- Carries two spray pumps and a flow meter between the legs of a drone.
- Datum: the middle of the craft, x to the right as seen from the front, y rearward, z up.
- It lies on two level crossbars, 22 mm tube, along y = ±105. They have 4.5 mm holes at x = -40, 40 and 115 in front, and at 40, -40 and -115 behind.
- A compass is bolted on the front bar, from x = -144 to -56 and y = -117 to -93. It reaches 12 mm above the shelf's top, so the shelf must stay clear of it.
- Pumps of 0.39 kg at (90, -56) and (-90, 20), each on four M4 threads, 50 × 64 apart.
- The meter stands on four M4 studs, 28 × 28 apart, round (0, -70), with a stop on one M4 thread in their middle.
- A coupling on the meter, 94 mm up, may be pushed aside with 48 N.
- Tank feet hang 61 mm above; the pumps are 51 high.
- The rotors shake at up to 73 Hz; the first natural frequency should be above 90.
- Wet with chemicals. 300 a year.

Stiffness rules here, not strength: under 1 kg of pumps, but shaking at up to 73 Hz. A flat sheet on two bars 210 mm apart would drum. So the shelf is 2.28 mm 5052-H32, laser cut, with four edges bent up into flanges about 17 mm high. 5052 bends well round the 2.5 mm radius and stands the wet; it is anodised as well.

The outline follows the load. It is wide beside each pump and cut away at the two opposite corners: in front for the compass, which sits 2 mm from the sheet's edge, and behind because nothing stands there. A window of 84 × 114 mm behind the meter takes out more idle sheet.

All six bar holes are used. The outer one on each bar lies close to a pump and shortens the span that carries it. I estimate the first mode near 130 Hz with the pumps on; that is still to be tested. The flanges point up, and stay well below the tank's feet.

The model, in CadQuery:

```python
"""Pump shelf. With the pumps on, its first mode lies near 130 Hz; the rotors turn at 30 to 48 Hz, and 73 at most."""

import math
import cadquery as cq

CLEAR = {3: 3.4, 4: 4.5, 5: 5.5}  # clearance holes
DECK_R = 6
TANK_Y = -70
LEG_Y = 105
SHELF = [(-54, -117), (140, -117), (140, -14), (137, -6), (50, 117), (-140, 117), (-140, -24), (-135, -33), (-58, -83), (-54, -90)]  # its floor
SHELF_T, SHELF_R, SHELF_FLANGE, SHELF_EDGES = 2.28, 2.5, 12, (1, 3, 5, 7)  # the edges that are turned up
SHELF_BOLT_XS, SHELF_WINDOW, SHELF_WINDOW_Y = (-40, 40, 115), (84, 114), 28  # the third bolt of each crossbar lies beside a pump
PUMPS = {1: (90, -56), -1: (-90, 20)}  # middle of each pump, by side
PUMP_SCREWS = (50, 64)
METER_STUDS = ((14, 14), (-14, 14), (-14, -14), (14, -14))


def flange(root, thick, radius, leg, width):
    """A flange bent by 90 degrees. root lies on the bend's outside where it starts: x points outward, y the way it bends."""
    outer = thick + radius
    k = math.sqrt(0.5)
    return (
        cq.Workplane(root)
        .moveTo(0, 0)
        .threePointArc((outer * k, outer - outer * k), (outer, outer))
        .lineTo(outer, outer + leg)
        .lineTo(radius, outer + leg)
        .lineTo(radius, outer)
        .threePointArc((radius * k, outer - radius * k), (0, thick))
        .close()
        .extrude(width / 2, both=True)
    )


def shelf_holes():
    pumps = [(x + u * PUMP_SCREWS[0] / 2, y + v * PUMP_SCREWS[1] / 2) for x, y in PUMPS.values() for u in (1, -1) for v in (1, -1)]
    return pumps, [(x, TANK_Y + y) for x, y in METER_STUDS], [(0, TANK_Y)], [(side * x, -side * LEG_Y) for side in (1, -1) for x in SHELF_BOLT_XS]


def shelf_floor():
    window = (
        cq.Workplane("XY", origin=(0, SHELF_WINDOW_Y, 0))
        .rect(*SHELF_WINDOW)
        .extrude(SHELF_T)
        .edges("|Z")
        .fillet(2 * DECK_R)
    )
    return (
        cq.Workplane("XY")
        .polyline(SHELF)
        .close()
        .extrude(SHELF_T)
        .edges(cq.selectors.NearestToPointSelector((*SHELF[0], SHELF_T / 2)))
        .fillet(DECK_R)
        .cut(window)
        .faces(">Z")
        .workplane(origin=(0, 0, 0))
        .pushPoints([at for group in shelf_holes() for at in group])
        .hole(CLEAR[4])
    )


def shelf_flanges():
    """Where each flange starts to bend up (x points outward), and its width."""
    edges = [(cq.Vector(*SHELF[k], 0), cq.Vector(*SHELF[k + 1], 0)) for k in SHELF_EDGES]
    return [(cq.Plane((a + b) * 0.5, (b - a).cross(cq.Vector(0, 0, 1)), a - b), (b - a).Length) for a, b in edges]


shelf = shelf_floor()
for root, width in shelf_flanges():
    shelf = shelf.union(flange(root, SHELF_T, SHELF_R, SHELF_FLANGE, width))

result = shelf
```
